A fuse holder carries a sprung blade that parts last and takes the arc when 50 A is switched off. Datum: the blade's pivot, a 6 mm shoulder screw; x forward, y up, holder closed.

- Arc contacts: two sprung strips, 4.4 mm apart, from y 128 to 148. A catch at x 25 to 31 closes their front. Closed, the blade's tip lies loose behind it.
- The holder swings about a hinge 333 mm below. On closing, the tip must touch the catch while the holder is still 5° open, when the blade stands about 41 mm further forward.
- On a blown fuse the blade sinks 41 mm straight down and must leave the strips.
- The chute round the contacts has a closed wall from x -48, y 98 to x 44, y 39. In front of that it is open. Its slot is 5 mm wide.
- A spring of about 1.3 N m snaps the blade back against a stop under its root.
- Arc, weather, impact. 20,000 a year.

A straight blade from pivot to contacts would run into the chute's closed wall, which crosses above the pivot at y 67. So the blade bows forward: a root arm rises at 16°, then the limb turns up through the open mouth and back to the tip.

The tip is 33 mm wide, from x -16 to x 17. Its rear edge still reaches x 25 with the holder 5° open, so it makes early. Its front edge lies 8 mm behind the catch when closed. Its top is at y 161; after sinking 41 mm it is 8 mm below the strips.

Hard stainless strip, 3 mm thick, withstands arc and impact better than copper. It leaves 1 mm on each side in the slot. The root is 21 mm wide; even beside the pivot hole 45 mm² remain, ample for 50 A during a fraction of a second.

It is flat, so one blanking stroke makes it, and the 6.15 mm pivot hole is pierced in the same tool. Rounded corners where the limb turns avoid cracks.

CAD program (FreeCAD, mm):

```python
"""Arcing blade."""

from math import cos, radians, sin, tan

import FreeCAD as App
import Part
from FreeCAD import Vector

BLADE_ANGLE = 16
BLADE_W = 21
BLADE_T = 3
BLADE_HOLE = 6.15


def turned(x, y, angle):
    a = radians(angle)
    return x * cos(a) - y * sin(a), x * sin(a) + y * cos(a)


BLADE_OUTLINE = [(*turned(81, BLADE_W / 2, BLADE_ANGLE), 30), (*turned(-BLADE_W / 2, BLADE_W / 2, BLADE_ANGLE), 10),
                 (*turned(-BLADE_W / 2, -BLADE_W / 2, BLADE_ANGLE), 10), (*turned(100, -BLADE_W / 2, BLADE_ANGLE), 50),
                 (87, 85, 40), (17, 123, 4), (17, 161, 2), (-16, 157, 4), (-16, 138, 4), (4, 112, 12), (68, 74, 20)]  # the wide tip touches the catch before the holder is shut


def outline(corners):
    """A polygon with rounded corners."""
    points = [Vector(x, y, 0) for x, y, radius in corners]
    arcs = []
    for i, (x, y, radius) in enumerate(corners):
        point = points[i]
        back = (points[i - 1] - point).normalize()
        ahead = (points[(i + 1) % len(points)] - point).normalize()
        half = back.getAngle(ahead) / 2
        setback = radius / tan(half)
        middle = (back + ahead).normalize() * (radius / sin(half) - radius)
        arcs.append((point + back * setback, point + middle, point + ahead * setback))

    edges = []
    for i, (start, middle, end) in enumerate(arcs):
        edges.append(Part.Arc(start, middle, end).toShape())
        edges.append(Part.LineSegment(end, arcs[(i + 1) % len(arcs)][0]).toShape())
    return Part.Face(Part.Wire(edges))


blade = outline(BLADE_OUTLINE).extrude(Vector(0, 0, BLADE_T))
blade = blade.cut(Part.makeCylinder(BLADE_HOLE / 2, BLADE_T + 2, Vector(0, 0, -1)))

result = blade
Part.show(result)
```
